This part sits on the motor shaft of a robotic mower, drives the blade and keeps the blade's hand nut from working loose. Heights count from the blade's upper face.
- Shaft: 12 mm with two flats 10 mm apart, from 1 to 11 mm above the blade. A shoulder ends it there; below the flats it is threaded M10 for the nut.
- Blade: flat, 35 mm wide and 2 mm thick, with an 8.1 mm hole 47 mm to each side of the shaft. It bends down from 57 mm outward.
- Nut: below the blade, from 2 to 13 mm down. It has eight lobes, with crests at 24.8 mm radius and valleys at 19.9 mm. An owner must be able to turn it off by hand.
- Speed 4,450 rpm, reversing; torque up to 0.2 Nm.
- The deck's underside is 14 mm above the blade.
- 40,000 a year; wet clippings.

Because the blade reverses, friction alone may not keep the nut tight. The carrier therefore has two catches that drop between the nut's lobes. Each is a curved arm, 8 mm wide and 3 mm thick, that runs a good quarter turn round the nut. Its nose reaches in to 21 mm radius and overlaps a crest by 3.8 mm. A hand can push the lobes past it.

PA6-GF30 is springy and tough enough for arms and hub in one moulding. At 466 rad/s an arm of about 3 g is pulled outward with nearly 30 N, so the catches' hold at full speed must be tested.

Two pins, 7.8 mm at the tip, enter the blade's holes and drive it. They reach 3.5 mm down, through the 2 mm blade. The hub, 11 mm high, takes the whole 10 mm of the shaft's flats, and four ribs tie it to the 3 mm plate.

The part in build123d (millimetres):

```python
"""Blade carrier. The blade lies along x, with its upper face at z = 54. Two curved springs reach round the hand nut and catch between its lobes."""

import math
from build123d import *

DRAFT = math.tan(math.radians(1))
FINE_DRAFT = math.tan(math.radians(0.6))  # ribs, bosses and hidden walls
SIDES = (-1, 1)
CUT_HEIGHT = 40
BLADE_T = 2
BLADE_CRANK = 12
DRIVE_PIN = 47
BLADE_Z = CUT_HEIGHT + BLADE_CRANK
CARRIER_Z, CARRIER_H = BLADE_Z + BLADE_T, 11


def outline(corners, inset=0.0, z=0.0):
    """A closed wire through corners (x, y) or (x, y, radius), moved inward by inset."""
    points, runs = [Vector(c[0], c[1], z) for c in corners], []
    turn = math.copysign(1, sum(a.cross(b).Z for a, b in zip(points, points[1:] + points[:1])))
    for before, p, after, corner in zip(points[-1:] + points, points, points[1:] + points[:1], corners):
        u, v = (p - before).normalized(), (after - p).normalized()
        p = p + Vector(-u.Y - v.Y, u.X + v.X) * (turn * inset / (1 + u.dot(v)))
        if len(corner) == 2:
            runs.append([p])
            continue
        radius, half = max(corner[2] - inset * math.copysign(1, u.cross(v).Z * turn), 0.3), math.acos(u.dot(v)) / 2
        runs.append([p - u * radius * math.tan(half), p + (v - u).normalized() * radius * (1 / math.cos(half) - 1), p + v * radius * math.tan(half)])
    edges = []
    for run, following in zip(runs, runs[1:] + runs[:1]):
        edges += [Edge.make_three_point_arc(*run)] if len(run) > 1 else []
        edges.append(Edge.make_line(run[-1], following[0]))
    return Wire(edges)


def rect(x0, x1, y0, y1, *radius):
    return [(x0, y0, *radius), (x1, y0, *radius), (x1, y1, *radius), (x0, y1, *radius)]


def between(*wires):
    """A solid that runs straight from each outline to the next."""
    faces = [Face(wires[0]), Face(wires[-1])]
    for first, second in zip(wires, wires[1:]):
        for a, b in zip(first.edges(), second.edges()):
            straight = a.geom_type == GeomType.LINE and abs((a % 0).cross(b % 0).length) < 1e-7
            faces.append(Face(Wire.make_polygon([a @ 0, a @ 1, b @ 1, b @ 0])) if straight else Shell.make_loft([Wire([a]), Wire([b])], ruled=True).face())
    return Solid(Shell(faces)).fix()


def block(corners, z0, z1, inset=0.0, draft=DRAFT):
    """The outline at z0, narrowing toward z1 by its draft."""
    if not draft:
        return Solid.extrude(Face(outline(corners, inset, z0)), (0, 0, z1 - z0))
    return between(outline(corners, inset, z0), outline(corners, inset + abs(z1 - z0) * draft, z1))


def cone(x, y, tip, root, d, draft=FINE_DRAFT):
    """An upright boss or cored hole, d across at its tip and wider at its root."""
    return Solid.make_cone(d / 2, d / 2 + abs(root - tip) * draft, abs(root - tip), Plane((x, y, tip), z_dir=(0, 0, root - tip)))


def bar(a, b, d):
    """A round bar or bore from a to b."""
    return Solid.make_cylinder(d / 2, (Vector(b) - Vector(a)).length, Plane(a, z_dir=Vector(b) - Vector(a)))


def bore(x, y, z0, z1, d):
    return bar((x, y, z0), (x, y, z1), d)


def rib(a, b, tip, root, t=1.4):
    """An upright rib from a to b in plan, t thick at its tip."""
    a, b = Vector(a), Vector(b)
    n = Vector(0, 0, 1).cross(b - a).normalized() * t / 2
    return block([(p.X, p.Y) for p in (a - n, b - n, b + n, a + n)], tip, root, draft=-FINE_DRAFT)


def polar(r, degrees):
    return r * math.cos(math.radians(degrees)), r * math.sin(math.radians(degrees))


def flatted(d, across_flats, z0, z1, one=False, draft=0.0):
    """A round bore with two flats that face x, or with one; it may widen toward z1."""
    left = -d if one else -across_flats / 2
    right = across_flats - d / 2 if one else across_flats / 2
    return (cone(0, 0, z0, z1, d, draft) if draft else bore(0, 0, z0, z1, d)) & block(rect(left, right, -d, d), z0, z1, draft=-draft)


def cut(*tools):
    add(list(tools), mode=Mode.SUBTRACT)


CATCH_IN = 39
CATCH_OUT = 47


def sector(r0, r1, a0, a1, z0, z1):
    return Solid.revolve(Plane.XZ * Face(outline(rect(r0, r1, z0, z1))), a1 - a0, Axis.Z).rotate(Axis.Z, a0)


z, plate = CARRIER_Z, CARRIER_Z + 3
with BuildPart() as catch:
    add([sector(CATCH_IN, CATCH_OUT, 15, 118, z, plate), sector(34, CATCH_OUT, 104, 121, z, plate)])
    add(block([polar(35, 106), polar(23, 109.5), polar(21, 112.5), polar(23, 115.5), polar(35, 119)], z, z - 7, draft=FINE_DRAFT))
    add(block([polar(35, 106), polar(23, 109.5), polar(21, 112.5), polar(23, 115.5), polar(35, 119)], z, plate, draft=0))
    cut(block([polar(33, 109.3), polar(27, 111), polar(27, 114), polar(33, 115.7)], plate, z - 5))
with BuildPart() as carrier:
    add(block(rect(-55, 55, -18, 18, 8), z, plate, draft=0))
    add([sector(0, 33, a - 60, a + 92, z, plate) for a in (0, 180)])
    add([catch.part, catch.part.rotate(Axis.Z, 180)])
    add([cone(0, 0, z + CARRIER_H, plate, 18), *[rib((s * 8, v), (s * 52, v * 2), plate + 3.5, plate, 2) for s in SIDES for v in (-4, 4)]])
    add([cone(s * DRIVE_PIN, 0, z - 3.5, z, 7.8) for s in SIDES])
    cut(flatted(12.05, 10.05, z, z + CARRIER_H, draft=FINE_DRAFT), *[cone(s * DRIVE_PIN, 0, z - 1, plate, 3.4) for s in SIDES])

result = carrier.part
```
